We need the moving rod of a large electric actuator, pinned at both ends: 12 a year.

- It joins a piston below to an end plug above; their seats are 1,877 mm apart, and both joints are permanent.
- Load: 150 kN of push with the actuator fully out, 4,663 mm between its pins.
- A 63 mm screw turns inside it. On the screw's tip a plastic slider, built round a 52 mm bearing, runs along the inside at 1 m/s.
- Outside, it slides through a bronze bush, a rod seal and a wiper, all made or bought to suit it. Seals are stocked for rods in quarter-inch steps.
- The tube around it has a 127 mm bore.
- The exposed length meets dust and salty air.

Buckling settles the section. A tube of 107.9 by 82.55 mm has a second moment of 4.37 million mm⁴. If the whole 4,663 mm had only that, it would buckle at π² × 206,000 × 4.37 million / 4,663² = 409 kN, 2.7 times the load. Plain compression is just 150,000 / 3,790 = 40 MPa, so S355 is strong enough, and it welds to piston and plug.

The outside suits stocked seals for a 4.25 inch rod and leaves 9.5 mm to the tube all round. The bore clears the screw by nearly 10 mm a side and gives the slider 15 mm round its bearing.

Both surfaces are running surfaces, so the rod is sawn from tube that is sold straightened, ground outside and honed inside. After welding it is finish-ground and hard-chromed against wear and salt. It has no holes or grooves that could cut the seals.

CAD program (CadQuery, mm):

```python
"""Rod. Honed inside as sold, for the tip slider."""

import math

import cadquery as cq

HEIGHT = 4000
STATION_ANGLES = (210, 330, 90)
FOOT_RADIUS, FOOT_SPREAD = 1790, 195
HEAD_RADIUS, HEAD_SPREAD = 900, 154
STAND = 148  # from the middle of a cross to the plate that carries it
HALF_STROKE = 800
STATION_T = 38.1
DECK_T = 31.75
YOKE_BACK = 101
TUBE_FROM = 500
MOUTH = 2770
GLAND_L = 120
BUFFER_T = 40
FOOT_BUFFER_T = 60
STROKE_ENDS = (TUBE_FROM + FOOT_BUFFER_T, MOUTH - GLAND_L - BUFFER_T)
ROD_D, ROD_BORE = 107.9, 82.55
PISTON_TOP = STROKE_ENDS[1] - HALF_STROKE
SOCKET_L = 25
PLUG_L = 50
ROD_FLANGE_T = 50


def polar(radius, spread, angle, z=0):
    c, s = math.cos(math.radians(angle)), math.sin(math.radians(angle))
    return cq.Vector(radius * c - spread * s, radius * s + spread * c, z)


LEGS = [(angle, hand) for angle in STATION_ANGLES for hand in (-1, 1)]
FEET = [polar(FOOT_RADIUS, hand * FOOT_SPREAD, angle, STATION_T + STAND) for angle, hand in LEGS]
HEADS = [polar(HEAD_RADIUS, -hand * HEAD_SPREAD, angle + 60 * hand, HEIGHT - DECK_T - STAND) for angle, hand in LEGS]
LEG_L = (HEADS[0] - FEET[0]).Length
ROD_FLANGE_Z = LEG_L - YOKE_BACK - ROD_FLANGE_T
ROD_L = ROD_FLANGE_Z - PLUG_L - PISTON_TOP + SOCKET_L
diameter = ROD_D
bore = ROD_BORE
length = ROD_L

result = cq.Workplane("XY").circle(diameter / 2).circle(bore / 2).extrude(length)
```
